Cleaners pour disinfectant through the top of a fogging robot, and this part keeps spills from running under the removable deck into the hatch below. From the mast's axis (x right, y forward, mm), the hatch is 230 × 224 with its centre at y = -16 and 20 corner radii; its corner toward the filler is cut off square, 89.5 from the axis. The filler's hole, 54 across, is at (102, 66). Four threaded inserts with collars 11 across and 1 high stand 248 × 236 apart about y = -18, and the 3 mm plastic deck is screwed down onto them. The flat seat is 274 wide and runs from y = -148 to 112. The deck comes off for every wash. One per robot, 300 a year.

At the screws, the inserts' collars hold the deck exactly 1 mm above its seat, so the gap there is known and the screws cannot crush the seal. A 1.5 mm sheet is squeezed by a third in it. I choose soft EPDM sponge: it stands the disinfectant and presses only lightly, with about 10 kPa at this squeeze. Even so, a plastic deck bows between its four screws: a 19 mm band pushes with 0.19 N/mm over 236 mm, and half the deck, 136 × 3 mm at 3000 MPa, would rise 8 mm under that. It lifts until the foam midway is hardly squeezed, and spills can pass there. So I ask the deck's designer to make it of 3 mm stainless steel, with its outline and holes as they are; it then weighs about 1.7 kg instead of 0.25. That rises only some 0.13 mm, and over 0.3 mm of the 0.5 mm squeeze remains. The gasket is drawn for this steel deck, and doesn't seal reliably under a plastic one. An adhesive back keeps it in place when the deck is lifted.

It is one flat piece, cut on a steel-rule die. The outside is 268 × 256 mm, inside the flat seat on every side. The inner edge follows the hatch, which leaves a band 14 to 19 mm wide along the sides.

The filler has its own hole in the sheet, so it is sealed all round. There 5 mm of foam remain toward the hatch's cut corner and 5 mm toward the outer edge. Holes of 12 mm clear the collars and leave 4 mm to the outer edge, the narrowest place.

The model, in build123d:

```python
"""Deck gasket."""

from build123d import *

SIDES = (-1, 1)
HATCH, HATCH_Y, HATCH_ROUND, HATCH_CORNER = (230, 224), -16, 20, 89.5  # under the deck, for the mist tray; one corner stays for the filler
DECK_BOLTS = (248, 236)
DECK_Y = -18
DECK_NUT = (6, 11, 13)
DECK_GASKET = (268, 256, 1.5)  # for a deck of 3 mm stainless steel; a plastic one bows off it
FILLER = (102, 66)
CAP_D = 50


def corners(size, x=0, y=0):
    """The four places of a rectangular bolt pattern."""
    return [(x + i * size[0] / 2, y + j * size[1] / 2) for i in SIDES for j in SIDES]


DECK_HOLES = corners(DECK_BOLTS, 0, DECK_Y)
FILLER_PORT = CAP_D + 4


def hatch():
    """The opening under the deck. One corner is cut off, square to the way to the filler."""
    with BuildSketch() as opening:
        with Locations((0, HATCH_Y)):
            Rectangle(*HATCH)
        toward = Vector(FILLER).normalized()
        split(bisect_by=Plane(toward * HATCH_CORNER, z_dir=-toward))
        fillet(opening.vertices(), HATCH_ROUND)
    return opening.sketch


def punch(*groups):
    """Round holes: each group is (places, diameter)."""
    with BuildSketch() as holes:
        for places, diameter in groups:
            with Locations(*places):
                Circle(diameter / 2)
    return holes.sketch


with BuildPart() as gasket:
    with BuildSketch():
        with Locations((0, DECK_Y)):
            RectangleRounded(*DECK_GASKET[:2], 6)
        add(hatch(), mode=Mode.SUBTRACT)
        add(punch(([FILLER], FILLER_PORT), (DECK_HOLES, DECK_NUT[1] + 1)), mode=Mode.SUBTRACT)
    extrude(amount=DECK_GASKET[2])

result = gasket.part
```
